The job is a suction chamber round the nose of a milling spindle, through which the user can still watch the cutter. 450 a year.

Datum: the spindle axis at the housing's lower face; y rear, z up.
- The turning nose is at most 16 mm in diameter and ends at z = −20. A fixed cap above the chamber ends at z = −4.
- The cutter's tip is at z = −45. A 2 mm floor with a 50 mm ring brush, 15 mm high, is glued under the chamber; some of the cutter should show below it.
- A rubber cuff for a 22 mm hose is pushed on from above at x 4, y −55.
- A bracket's front face is at y = −31, with an M4 thread for a thumb screw at x −37.5, z −11. A ledge on it at z = −4 stops the chamber from swivelling. The bracket slides on the head: the places given here are its highest, where the chamber stops against the cap, and it can drop 18 mm.
- At a tool change, with the chamber up, the 3.175 mm shanks of two waiting cutters stand up into it through the floor, at x 0, y −30 and y −60, as far as z = −8.4.

Users take it off by hand. Chips strike it, and the suction is about 0.02 bar.

Seeing the cutter asks for a clear material. Cast acrylic mills cleanly and polishes clear again, and at 450 a year milling saves a mould.

In plan it is a ring of 25 mm radius, to match the brush, with a lobe of 13.5 mm radius that leads forward to the hose. Walls and roof are 3 mm; the roof's underside, at z = −7, clears the waiting shanks by 1.4 mm. At 14 mm high it ends at z = −18; with floor and brush that makes −35, so 10 mm of cutter shows.

The nose passes through a 20 mm hole with 2 mm of air round it. A spigot 22 mm across and 10 mm high, bored 18 mm, takes the cuff.

An arm 8 mm thick lies against the bracket, under its ledge, so one thumb screw is enough. Its hole is 4.5 mm, which leaves an M4 screw 0.25 mm all round, because the ledge already sets the arm's height. With ±0.1 mm on the distance from ledge to thread and on that from the arm's top to the hole, the two can lie 0.2 mm apart. A close hole of 4.1 mm would leave 0.05 mm, and so fall short by 0.15 mm. Inner corners have 3.5 mm radii.

The model, in CadQuery:

```python
"""Dust shoe."""

import math

import cadquery as cq

HEAD_FRONT = -35
NOSE_CAP_T = 4
NOSE_D = 16
SHOE_D = 50
SHOE_H = 14
SHOE_ARM_Y = -31
THUMB = (-37.5, -11)
HOSE_D = 22
CLIP_H = 20
CUFF_D = 27
PORT = (4, HEAD_FRONT - CLIP_H)


def keyhole(ring, lobe, height, arm=False):
    """A ring round the nose, with a lobe under the hose."""
    base = cq.Workplane("XY", origin=(0, 0, SHOE_LOW))
    reach = math.hypot(*PORT)
    angle = math.degrees(math.atan2(PORT[1], PORT[0]))
    body = base.circle(ring).extrude(height).union(
        base.center(PORT[0] / 2, PORT[1] / 2).slot2D(reach + 2 * lobe, 2 * lobe, angle).extrude(height)
    )
    if arm:
        body = body.union(
            base.moveTo(THUMB[0] - 6.5, SHOE_ARM_Y - 8).lineTo(0, SHOE_ARM_Y - 8)
            .lineTo(0, SHOE_ARM_Y).lineTo(THUMB[0] - 6.5, SHOE_ARM_Y).close().extrude(height)
        )

    def is_corner(edge):
        c = edge.Center()
        on_ring = abs(math.hypot(c.x, c.y) - ring) < 0.01 and c.y < -1
        return on_ring or (arm and -14 < c.x < -8 and c.y > SHOE_ARM_Y - 9)

    return body.edges("|Z").filter(is_corner).fillet(3.5)


SHOE_LOW = -NOSE_CAP_T - SHOE_H

hose_hole = cq.Workplane("XY", origin=(*PORT, SHOE_LOW)).circle((HOSE_D - 4) / 2).extrude(SHOE_H + 10)
nose_hole = cq.Workplane("XY", origin=(0, 0, SHOE_LOW)).circle((NOSE_D + 4) / 2).extrude(SHOE_H)
# clears the M4 screw, as the ledge sets the arm's height
screw_hole = cq.Workplane("XZ", origin=(THUMB[0], SHOE_ARM_Y, THUMB[1])).circle(4.5 / 2).extrude(8)

result = (
    keyhole(SHOE_D / 2, CUFF_D / 2, SHOE_H, arm=True)
    .cut(keyhole(SHOE_D / 2 - 3, CUFF_D / 2 - 3, SHOE_H - 3))
    .union(cq.Workplane("XY", origin=(*PORT, -NOSE_CAP_T)).circle(HOSE_D / 2).extrude(10))
    .cut(hose_hole)
    .cut(nose_hole)
    .cut(screw_hole)
)
```
